A two-blade rotor rocks like a seesaw on top of its shaft, up to 6° each way and once per turn at 600 rpm. This part is the pivot, and all lift and torque pass through it: 12 kN upward and 1,300 N m about the shaft at peak.

Measure from the shaft's axis. The shaft has flats 44 mm apart and a cross hole reamed to 24.97 mm, in which the pivot must not turn. The hub's two cheeks reach 46 mm to each side. Each holds a full-complement needle bearing, 25 x 32 x 20 mm without an inner ring, centred 35.5 mm out. The hub floats 0.15 mm each way between thrust washers at the shaft, and nothing else may rub on its cheeks. It must come apart for service. 24 needed per year.

Torque loads the bearings with 1,300 / 0.071 = 18.3 kN each and lift adds 6 kN at right angles, 19.3 kN together. From the shaft's face to the bearing's middle is 13.5 mm, so a 25 mm pin sees 19,300 x 13.5 / 1,534 = 170 MPa. Quenched and tempered 42CrMo4 carries that with room to spare.

The needles run directly on the pin. The shank is therefore hardened by induction and ground after turning. At 25 mm it is 0.03 mm over the shaft's hole, so it is pressed in and stays still while the hub rocks.

The shank is 92.4 mm long between a 34 mm head and the shoulder of an M12 thread. Head and end washer thus stand 46.2 mm out, 0.2 mm clear of each cheek. The hub's float of 0.15 mm leaves 0.05 mm of that gap, so the pin must sit within 0.05 mm of its place, and nothing on it stops it there. Push the hub away from the head, and press the pin in until a 0.35 mm feeler just fits between head and cheek. The nut then clamps the washer on the shoulder without squeezing the hub. Undoing it lets the pin be pressed out.

The model, in OpenSCAD:

```openscad
// Teeter pin.

$fn = 96;

// steps [diameter, end] along z; the M12 thread is coarse, 1.75 mm
LEAD_IN = 0.5;  // chamfer on turned ends
start = -52;
head = [34, -46.2];
shank = [25, 46.2];
thread = [12, 69];


// Corners [radius, z] of a stepped profile, with lead-in chamfers on its free edges.
module half_section() {
    polygon([
        [0, start],
        [head[0] / 2 - LEAD_IN, start],
        [head[0] / 2, start + LEAD_IN],
        [head[0] / 2, head[1] - LEAD_IN],
        [head[0] / 2 - LEAD_IN, head[1]],
        [shank[0] / 2, head[1]],
        [shank[0] / 2, shank[1] - LEAD_IN],
        [shank[0] / 2 - LEAD_IN, shank[1]],
        [thread[0] / 2, shank[1]],
        [thread[0] / 2, thread[1] - LEAD_IN],
        [thread[0] / 2 - LEAD_IN, thread[1]],
        [0, thread[1]]
    ]);
}


rotate_extrude() half_section();
```
